A battery box hangs under this shelf, ahead of the motor in a walking toy. Datum: the toy's centre line, directly under the drive shaft; x forward, in mm.

- Box: 63 x 49 x 15.5 mm with its lid, 65 g with cells, from x = 13 to 76. It is held by a foam tape pad 50 x 24 mm, from x = 14 to 64. Its lid opens downward, and its switch is in the front end.
- Two upright cheeks, each 3 mm thick, stand 9.4 to 12.4 mm from the centre line. Their front edges are at x = 12.5. Each has a slot 3.25 mm high, open to the front, that ends at x = 7.
- Arms on the cheeks run forward to x = 48, with their lower edges level with the shelf's top face.
- The gearbox between the cheeks is 18.8 mm wide and its case ends at x = 11.2. A small eye on its front runs on to x = 16.2, 3 mm above the shelf.
- Moving legs stay more than 31 mm from the centre line.
- One a toy, 2,000 a year.

The tape needs a flat face 50 mm long and the cheeks need a halved joint, and one flat board gives both. It is laser-cut from 3 mm MDF, 60 x 35 mm.

The front edge is at x = 64, the end of the tape pad, so the whole pad is backed while the box's front end with its switch stands clear. The last 16 mm reach past the arms; the rest is glued along their lower edges.

At the rear the board enters the cheeks' slots up to x = 7, an overlap of 5.5 mm. Outside the cheeks two tongues run on to x = 4. The gap between them is 25.45 mm, so they embrace the cheeks and hold the shelf square. Between the cheeks the board is cut back to x = 11.7, half a millimetre clear of the gearbox's front. This cut is 20 mm wide. At 18.8 mm, just the width of the gearbox, it would have no play at the sides and the shelf could jam before it seats; 20 mm gives 0.6 mm a side, more than the 0.33 mm that the tongues let the shelf shift.

At 17.5 mm from the centre line, the sides stay well inside the legs. The outer corners are rounded to 2 mm.

The model, in CadQuery:

```python
"""Battery shelf. Halved into the front of both cheeks and glued under their arms. It holds the battery box higher than the feet lift,
with the switch at the front and the lid open to below"""

import cadquery as cq

BOARD = 3  # the thinnest stock MDF
BOARD_TOL = 0.2  # MDF to 6 mm is sold this much over or under its thickness (EN 622-1)
FIT = 0.15  # a slot or square hole is this much over the cut width of the tab that is glued in it
BOARD_FIT = BOARD_TOL + 0.05  # and this much over the board's thickness
SLOT = BOARD + BOARD_FIT
LEAD_IN = 0.5
CORNER_R = 2
SHELF_X = (4, 64)
SHELF_W = 35
SHELF_SEAT = 7  # where its halvings meet those of the cheeks
GEARBOX_X = (-25.8, 11.2)
GEARBOX_W = 18.8
GEARBOX_PLAY = 0.6  # on each side of the gearbox, more than the tongues let the shelf shift

rear, front = SHELF_X
result = (
    cq.Workplane("XY", origin=(rear, 0, 0))
    .box(front - rear, SHELF_W, BOARD, centered=(False, True, True))
    .edges("|Z")
    .fillet(CORNER_R)
)
for x, width in ((SHELF_SEAT, GEARBOX_W + 2 * SLOT + FIT), (GEARBOX_X[1] + LEAD_IN, GEARBOX_W + 2 * GEARBOX_PLAY)):  # round the cheeks, and round the gearbox's nose
    result = result.cut(cq.Workplane("XY").box(x, width, BOARD, centered=(False, True, True)))
```
